- Two forearm rods of a robot are drawn together by a spring cartridge. This is its outer body, which passes the spring's pull to one rod.
- Datum: the pin in that rod's fork. The fork's face is 23 mm from it and has an M5 thread, 7 mm deep, that opens into the fork's throat.
- The spring is 16 mm outside. It seats 71 mm from the pin, on the floor of a cap with an M20 × 1 inside thread.
- Its other end pushes on a plunger head, 16.4 mm across, whose back rests 27 mm from the pin. The head travels 12 mm toward the cap.
- The pull is 145 N at rest and 210 N fully spread.
- It works dry above the goods, and weight on the rods costs speed.
- 1,800 a year.

Everything here lies on one axis, so I turn it from 6061 bar, light enough to ride on the rods.

The 16.6 mm bore guides the plunger's head with 0.2 mm of play and leaves the spring 0.6 mm. It ends 25.5 mm from the pin, 1.5 mm behind the resting head, so the spring, not the floor, sets the rods' pull. The floor is 2.5 mm thick.

Outside, the barrel is 20 mm across, which leaves a 1.7 mm wall, or about 1.1 mm under the cap's M20 × 1 thread. The first 2.5 mm at the mouth are turned down to 18.6 mm, so the mouth enters the cap freely and butts on its floor.

At the closed end an M5 stud is turned in one with the barrel. It ends level with the fork's throat. A 3.8 mm relief lets the shoulder seat on the fork; at 210 N it carries 210 / 11.3 = 19 MPa.

CAD program (build123d, mm):

```python
"""Spring barrel. z runs along its axis toward the fork, whose pin lies at z = 50."""

import math
from collections import namedtuple
from build123d import *

PITCH = {2.5: 0.45, 3: 0.5, 4: 0.7, 5: 0.8, 6: 1, 8: 1.25, 10: 1.5}
LEAD = 0.5
BALL_X = 50
FORK_THROAT = 16
FORK_L = 23
FORK_M = 5
FORK_SEAT = BALL_X - FORK_L
BARREL_D = 20
BARREL_BORE = 16.6
BARREL_MOUTH = -21
BARREL_FLOOR = 24.5


def land(d, z0, z1, first=0.0, last=0.0):
    """A diameter from z0 to z1, with a chamfer at either end (negative in a bore)."""
    r = d / 2
    return ([(r - first, z0)] if first else []) + [(r, z0 + abs(first)), (r, z1 - abs(last))] + ([(r - last, z1)] if last else [])


Outline = namedtuple("Outline", "outside inside", defaults=((),))
FORK_THREAD = (FORK_SEAT + 1.5, BALL_X - FORK_THROAT)
BARREL = Outline(land(18.6, BARREL_MOUTH, BARREL_MOUTH + 2.5) + land(BARREL_D, BARREL_MOUTH + 2.5, FORK_SEAT, LEAD, 1)
                 + land(3.8, FORK_SEAT, FORK_THREAD[0]) + land(FORK_M, *FORK_THREAD, 0, LEAD), land(BARREL_BORE, BARREL_MOUTH, BARREL_FLOOR))


def turn(outside, inside=(), mode=Mode.ADD):
    """Revolves an outline about z, less its bore."""
    for outline, how in ((outside, mode), (inside, Mode.SUBTRACT))[:1 + bool(inside)]:
        points = [(0, outline[0][1]), *outline, (0, outline[-1][1]), (0, outline[0][1])]
        with BuildSketch(Plane.XZ, mode=Mode.PRIVATE) as half:
            with BuildLine():
                for a, b in zip(points, points[1:]):
                    if len(b) == 3:
                        RadiusArc(a[:2], b[:2], -b[2])
                    elif math.dist(a[:2], b) > 1e-6:
                        Line(a[:2], b)
            make_face()
        revolve(half.sketch, Axis.Z, mode=how)


def pilot(hole):
    """Diameter and depth of the drill that goes before a tap or reamer."""
    if hole.kind == "tap":
        return math.ceil(round(10 * (hole.d - PITCH[hole.d]), 3)) / 10, hole.depth + 3 * PITCH[hole.d]
    return (round(hole.d - 0.2, 1), hole.depth + 1) if hole.kind == "ream" else (hole.d, hole.depth)


def drill(holes):
    for h in holes:
        r, deep = h.d / 2, h.depth
        steps = [(r, 0), (r, deep)]
        if h.sink:
            steps[:1] = [(h.sink / 2, 0), (r, h.sink / 2 - r)]
        if h.bore:
            steps[:1] = [(h.bore[0] / 2, 0), (h.bore[0] / 2, h.bore[1]), (r, h.bore[1])]
        if h.kind in ("tap", "ream") and not h.through:
            r, deep = pilot(h)[0] / 2, pilot(h)[1]
            steps += [(r, h.depth), (r, deep)]
            deep += 0.36 * r
        half = Face(Wire.make_polygon([(0, 0, 0), *((x, 0, z) for x, z in steps), (0, 0, deep)]))
        add(Plane(h.at, z_dir=h.along) * Solid.revolve(half, 360, Axis.Z), mode=Mode.SUBTRACT)


outline = BARREL
holes = ()

with BuildPart() as piece:
    turn(*outline)
    drill(holes)

result = piece.part
```
